A slide-in fan unit has to lock by itself when pushed home, and let go under one thumb with less than 20 N. Sideways sizes run from the unit's centreline, lengthwise ones rearward from a lug at its front. The part fixes to that lug's rear face through two 2.1 mm holes, 20.5 mm out and 6 mm apart in height. The fan's side is 20 mm out. The unit's rear plate ends at 40.2 mm and has a side notch, 12.8 mm high and open from 24.7 mm outward. The switch's fixed pier, which must hold the unit, begins 28.3 mm out, with its front face at 38.2 mm; the unit can shift 0.3 mm either way. Someone will pull the locked unit with 50 N, and that force arrives through the rear plate. 16,000 a year.

A single leaf of 0.8 mm spring steel, stainless 301, is spring, tooth and thumb pad in one stamping. It is riveted to the lug, turns rearward through a wide bend (3.2 mm inside, since hard strip cracks in a tight one) and runs 12 mm high past the fan.

The tooth is cut free on three sides and bent out 15 degrees. It ramps over the pier on the way in and then overlaps it by 1.5 mm, or 1.2 mm with the unit shifted away. Releasing it takes 1.8 mm at most: about 10 N at a thumb 43 mm from the root, and 10 x 43 / 1.28 = 336 MPa there.

Outside the plate the pad widens to 18 mm. Its shoulders stand 0.3 mm behind the plate beside the notch. Once a pull has taken up that gap, the rest goes straight from plate to tooth and spares the rivets. At 50 N the tooth's root sees about 150 MPa.

The model, in CadQuery:

```python
"""Fan latch. A leaf with a tooth that springs out behind the pier; the thumb pad's shoulders take the handle's pull from the plate.

x = 0 lies on the unit's centreline. y runs rearward from the switch's front; the lug's rear face, where the
brief's lengthwise sizes start, is at y = 225. z runs up from the switch's underside; the middle of the rivet
holes and of the plate's notch is at z = 22.8.
"""

from math import cos, radians, sin
import cadquery as cq

DEPTH = 265
LID_T = 0.8
CARRIER_T = 1
REAR = DEPTH - LID_T  # outside of the rear piers
FACE = REAR + CARRIER_T  # outside of the unit's rear plate
HARD_BEND = 4  # inner radius of spring strip, in thicknesses
CARRIER_W = 56
CARRIER_Y = 224
FAN_Z = 22.8
LATCH_T = 0.8
LATCH_W = 12
THUMB_W = 18
LATCH_END = 279
TOOTH_W, TOOTH_L, TOOTH_RISE, TOOTH_Y = 5, 7, 15, 255.5
RIVETS = [(20.5, FAN_Z + z) for z in (-3, 3)]


def folded(width, corners, t, r):
    """Strip with one bend: one face runs through the three corners, the metal lies to their left."""
    start, bend, end = [cq.Vector(x, y, 0) for x, y in corners]
    up = cq.Vector(0, 0, 1)
    m = up.cross((bend - start).normalized())
    n = up.cross((end - bend).normalized())
    back = bend + (m + n) * (t / (1 + m.dot(n)))
    strip = (
        cq.Workplane("XY", origin=(0, 0, FAN_Z - width / 2))
        .polyline([start, bend, end, end + n * t, back, start + m * t])
        .close()
        .extrude(width)
    )
    outer, inner = (bend, back) if m.cross(n).z > 0 else (back, bend)
    for corner, radius in ((outer, r + t), (inner, r)):
        place = cq.selectors.NearestToPointSelector((corner.x, corner.y, FAN_Z))
        strip = strip.edges("|Z").edges(place).fillet(radius)
    return strip


t, r, half, foot, shoulder = LATCH_T, HARD_BEND * LATCH_T, CARRIER_W / 2, CARRIER_Y + CARRIER_T, FACE + 0.3
out, on = TOOTH_L * sin(radians(TOOTH_RISE)), TOOTH_L * cos(radians(TOOTH_RISE))

leaf = folded(LATCH_W, [(RIVETS[0][0] - 5, foot), (half, foot), (half, shoulder)], t, r)
thumb = (
    folded(THUMB_W, [(half, shoulder), (half, LATCH_END - 3), (half + 2.5, LATCH_END)], t, r)
    .faces(">Y")
    .edges("not |Z")
    .fillet(2)
)
rivet_holes = cq.Workplane("XZ", origin=(0, foot + t, 0)).pushPoints(RIVETS).circle(2.1 / 2).extrude(t)
window = cq.Workplane("XY", origin=(half - t, TOOTH_Y - 1, FAN_Z)).box(
    t, TOOTH_L + 2.3, TOOTH_W + 2, centered=(False, False, True)
)
tooth = folded(TOOTH_W, [(half, TOOTH_Y - 1), (half, TOOTH_Y), (half + out, TOOTH_Y + on)], t, r)

result = leaf.union(thumb).cut(rivet_holes).cut(window).union(tooth)
```
